The camera head of a greenhouse robot is a box, 118 × 98 mm with 18 mm corners and 3 mm walls, whose open front needs a removable face that also carries its cooling fan. Behind the joint plane the walls offer countersunk M3 screw holes 7 mm in, top and bottom, 18 mm either side of the middle; the fan is 70 mm square and 15 mm deep with holes on a 61.5 mm square, and may reach 12 mm behind the joint, where a camera begins 1 mm further on. Air leaves at the head's back through 390 mm² of slots, fingers must stay out of the fan, and 50 a year are wanted.

With bosses, a lip and 41 holes in one shell, and only fifty wanted, printing in PA12 powder avoids a mould. It is painted afterwards.

The lid stands 12 mm ahead of the joint, which is what the depth adds up to: 3 mm of face, 6 mm for air to spread behind the holes, and the 15 mm fan, ending 12 mm behind the joint. Four round bosses, 6 mm high, hold the fan at that distance.

The vent is one hole and five rings of eight, each 4.5 mm across. Together they open 650 mm², more than the outlets, and they are too small for a finger.

A lip 3 mm long, with 0.3 mm of play, centres the lid in the box. Four blocks reach 13 mm behind the joint, under the wall's screw holes. They and the fan's bosses have 4 mm holes for threaded inserts, since threads in nylon wear when the head is opened often.

The blocks have the lip's play too. Reaching right to the walls, they would measure 92 mm over their outer faces, top to bottom, and so does the box inside, so printed and painted parts would jam. Each block's outer face therefore lies 0.3 mm further in, level with the lip, which leaves 91.4 mm over the blocks.

The model, in FreeCAD:

```python
"""Head lid. The head's face, with the fan's vent.

Front is -y, up is +z. The origin lies in the head's back face, on the axis that the head turns about:
the joint plane is at y = -124, and the box's middle at x = -30, z = 0.
"""

import math
import FreeCAD as App
import Part
from FreeCAD import Vector

BACK = Vector(0, 1, 0)
FRONT = Vector(0, -1, 0)
SIDES = (-1, 1)


def spot(x, y, z, way):
    """The place of a screw: the middle of the face under its head, and the way the head looks."""
    return Vector(x, y, z), way


def four(a, b):
    return [(s * a, t * b) for s in SIDES for t in SIDES]


def sunk(spots, depth):
    """The same places, further along each screw."""
    return [(point - way * depth, way) for point, way in spots]


HEAD_W = 118
HEAD_H = 98
HEAD_L = 136
HEAD_R = 18
HEAD_WALL = 3
HEAD_X = -30
HEAD_LID_L = 12
VENT_RINGS, VENT_HOLE = [(11.5, 8, 0), (22.5, 8, 0), (21, 8, 22.5), (33.5, 8, 0), (31.5, 8, 22.5)], 4.5  # radius, holes, first at
HEAD_FAN, FAN_BOSS = (70, 15, 61.5), 6
HEAD_FAN_SCREWS = [spot(HEAD_X + x, -HEAD_L + HEAD_WALL + FAN_BOSS + HEAD_FAN[1], z, BACK) for x, z in four(HEAD_FAN[2] / 2, HEAD_FAN[2] / 2)]
HEAD_LID_SCREWS = [spot(HEAD_X + x, -HEAD_L + HEAD_LID_L + 7, z, Vector(0, 0, 2 * z / HEAD_H)) for x, z in four(18, HEAD_H / 2)]


def drill(shape, spots, d, depth):
    return shape.cut([Part.makeCylinder(d / 2, depth, point, way * -1) for point, way in spots])


def head_block(y, length, inset=0):
    """The head's rounded section, from y toward the back."""
    w, h = HEAD_W - 2 * inset, HEAD_H - 2 * inset
    box = Part.makeBox(w, length, h, Vector(HEAD_X - w / 2, y, -h / 2))
    corners = [e for e in box.Edges if abs(e.Vertexes[0].Point.y - e.Vertexes[1].Point.y) > length / 2]
    return box.makeFillet(HEAD_R - inset, corners)


joint, inside = HEAD_LID_L - HEAD_L, HEAD_WALL - HEAD_L

lid = head_block(-HEAD_L, HEAD_LID_L)
lid = lid.makeFillet(4, [e for e in lid.Edges if e.CenterOfMass.y < -HEAD_L + 0.01])
lid = lid.fuse(head_block(joint, 3, HEAD_WALL + 0.3))  # locating lip
lid = lid.cut(head_block(inside, HEAD_LID_L + 3 - HEAD_WALL, HEAD_WALL + 2))

added = []
for point, way in HEAD_LID_SCREWS:
    z = math.copysign(HEAD_H / 2 - HEAD_WALL - 0.3 - 4.5, point.z)
    added.append(Part.makeBox(11, HEAD_LID_L + 10, 9, Vector(point.x - 11 / 2, inside, z - 9 / 2)))  # screw blocks, level with the lip
for point, way in sunk(HEAD_FAN_SCREWS, HEAD_FAN[1]):
    added.append(Part.makeCylinder(4.5, FAN_BOSS, point, way * -1))
lid = lid.multiFuse(added).removeSplitter()

lid = drill(lid, sunk(HEAD_FAN_SCREWS, HEAD_FAN[1]) + sunk(HEAD_LID_SCREWS, HEAD_WALL), 4, 7.5)

vent = [spot(HEAD_X, inside, 0, BACK)]
for r, count, first in VENT_RINGS:
    for i in range(count):
        a = math.radians(first + i * 360 / count)
        vent.append(spot(HEAD_X + r * math.cos(a), inside, r * math.sin(a), BACK))
lid = lid.cut([Part.makeCylinder(VENT_HOLE / 2, HEAD_WALL, point, FRONT) for point, way in vent])

result = lid.removeSplitter()
Part.show(result)
```
